A handle with its load hangs from a yoke plate and must turn freely for ever. This housing stands on the plate and holds the bearings. Heights are from the plate's top.

The handle's 25 mm shaft comes up through a 34 mm hole in the plate. On it sit a 6005 ball bearing (47 × 12 mm) at 0 to 12 mm, which steadies the shaft, and a 51105 thrust bearing (42 × 11 mm) at 20 to 31 mm, on which a nut above hangs the weight: up to 1,090 N. The plate is 12 mm steel, reaches 62 mm from the axis all round, and can be tapped.

A rotary air union covers the nut. Its skirt, 44 mm inside and 66 mm outside, lands at 30 mm and needs three M4 threads on a 27.5 mm radius. Dusty hall, 60 machines a year, one in each.

Both bearing seats must share one axis, and everything else is round, so the housing is turned from C45 and zinc-plated.

From below, a 47 mm seat takes the ball bearing up to a shoulder at 12 mm. The plate's hole is smaller than the bearing, so the plate itself closes the seat. A 40 mm recess above keeps the shoulder off the turning inner ring.

From above, a 43 mm pocket takes the thrust bearing on a floor at 20 mm. The floor is 6 mm thick over the recess, and its 28 mm bore clears the shaft by 1.5 mm.

The body is 66 mm across, the same as the union's skirt. That leaves an 11.5 mm wall round the pocket, with the M4 threads in its middle. A 112 mm flange, 10 mm thick, takes four countersunk M8 screws on a 45 mm radius, so no heads stand up beside the union.

CAD program (CadQuery, mm):

```python
"""Swivel housing."""

import math
import cadquery as cq

PITCH = {4: 0.7, 5: 0.8, 6: 1, 8: 1.25, 10: 1.5, 12: 1.75, 16: 2}
CLEAR = {4: 4.5, 5: 5.5, 6: 6.6, 8: 9, 10: 11, 12: 13.5, 16: 17.5}
SINK = 2.24  # ISO 10642 head, in screw diameters
DRILL_POINT = 118


def polar(radius, angle):
    return radius * math.cos(math.radians(angle)), radius * math.sin(math.radians(angle))


def tapped(m, depth):
    """Tapped hole, opening at the origin and going down; thread at its major diameter."""
    lead = PITCH[m]
    r, deep = round(m - lead, 1) / 2, depth + 3 * lead
    point = r / math.tan(math.radians(DRILL_POINT / 2))
    return (
        cq.Workplane("XZ")
        .polyline([(0, 0), (m / 2, 0), (m / 2, -depth), (r, -depth), (r, -deep), (0, -deep - point)])
        .close()
        .revolve(360, (0, 0), (0, 1))
        .val()
    )


SWIVEL_SCREWS = [polar(45, 45 + 90 * k) for k in range(4)]
SWIVEL_UNION_SCREWS = [polar(27.5, 90 + 120 * k) for k in range(3)]
SWIVEL_FLANGE = 10
SWIVEL_TOP = 30
THRUST_Z = 20

# half section, with its chamfers and fillets
housing = (
    cq.Workplane("XZ")
    .moveTo(24, 0)
    .lineTo(55.5, 0)
    .lineTo(56, 0.5)
    .lineTo(56, SWIVEL_FLANGE - 4)
    .tangentArcPoint((52, SWIVEL_FLANGE), relative=False)
    .lineTo(35, SWIVEL_FLANGE)
    .tangentArcPoint((33, SWIVEL_FLANGE + 2), relative=False)
    .lineTo(33, SWIVEL_TOP - 0.5)
    .lineTo(32.5, SWIVEL_TOP)
    .lineTo(22, SWIVEL_TOP)
    .lineTo(21.5, SWIVEL_TOP - 0.5)
    .lineTo(21.5, THRUST_Z)
    .lineTo(14, THRUST_Z)
    .lineTo(14, 14)
    .lineTo(20, 14)
    .lineTo(20, 12)
    .lineTo(23.5, 12)
    .lineTo(23.5, 0.5)
    .close()
    .revolve(360, (0, 0), (0, 1))
)

# countersunk flange screws
housing = (
    housing.copyWorkplane(cq.Workplane("XY", origin=(0, 0, SWIVEL_FLANGE)))
    .pushPoints(SWIVEL_SCREWS)
    .cskHole(CLEAR[8], round(SINK * 8, 2), 90)
)

# tapped holes for the union
union_hole = tapped(4, 10)
union_holes = (
    cq.Workplane("XY", origin=(0, 0, SWIVEL_TOP))
    .pushPoints(SWIVEL_UNION_SCREWS)
    .eachpoint(lambda loc: union_hole.moved(loc), True)
)

result = housing.cut(union_holes)
```
